- Closes the rear end of a boom's box section, ties its two sides together and keeps dirt off the tubes that slide inside.
- Datum: boom pivot axis; sizes are behind it and above it.
- The side plates are 148 mm apart inside. Their rear edge runs from (150, 70) to (174, 272) and on to (113, 327).
- Between the sides, the boom's top plate ends at 105 mm, between heights 319 and 327, and its bottom plate at 135 mm, between heights 83 and 91.
- The end of the larger sliding tube comes back to 90 mm, between heights 105 and 305.
- No working load beyond keeping the sides from spreading.
- The press brake takes plate up to 6 mm.
- 200 a year, used outdoors.

The sides' rear edge has one corner, so one strip with one fold follows it. Two flat pieces would need a seam across the boom. The strip is laser-cut from 5 mm S355, within the press brake's limit, and folded by about 55° with an outside radius of 12 mm.

It is 148 mm wide, to fit between the sides. Its outer face is set in about 3 mm from their edges, which leaves a ledge for a fillet weld from outside, where the welder can reach.

The lower leg is about 190 mm long and the upper one about 84. The sliding tube's end stays more than 20 mm away from both.

The upper leg ends less than 1 mm behind the top plate and is welded to it from outside, which closes the boom on top. A leg of 77 mm would stop nearly 6 mm behind the plate, and rain and grit would fall in through the slot. The gap of about 8 mm behind the bottom plate stays open as a drain.

The model, in FreeCAD:

```python
"""Boom tail."""

import FreeCAD as App
import Part
from FreeCAD import Vector

BOOM_IN = 74
BOOM_TOP = 327
BOOM_TAIL = [(150, 70), (174, 272), (113, BOOM_TOP)]
Y = Vector(0, 1, 0)


def folded(corners, t, radius):
    """A sheet whose right-hand face runs through three corners (x, z), with the radius of that face at the left-hand bend."""
    points, other = [Vector(x, BOOM_IN, z) for x, z in corners], []
    lefts = [(b - a).cross(Y).normalize() for a, b in zip(points, points[1:])]
    for p, before, after in zip(points, lefts[:1] + lefts, lefts + lefts[-1:]):
        other.append(p + (before + after) * (t / (1 + before.dot(after))))
    section = Part.Face(Part.makePolygon(points + other[::-1] + points[:1]))
    sheet = section.extrude(Vector(0, -2 * BOOM_IN, 0))
    for p, r in ((points[1], radius), (other[1], radius - t)):
        middle = Vector(p.x, 0, p.z)
        bend = [e for e in sheet.Edges if (e.CenterOfMass - middle).Length < 1e-3]
        sheet = sheet.makeFillet(r, bend)
    return sheet


low, knee, high = [(x - 3, z - 2) for x, z in BOOM_TAIL]
# The upper leg ends close behind the boom's top plate, for the weld between them
result = folded([(low[0] + 1, low[1] + 12), knee, (high[0] - 1, high[1] + 1.5)], 5, 12)
Part.show(result)
```
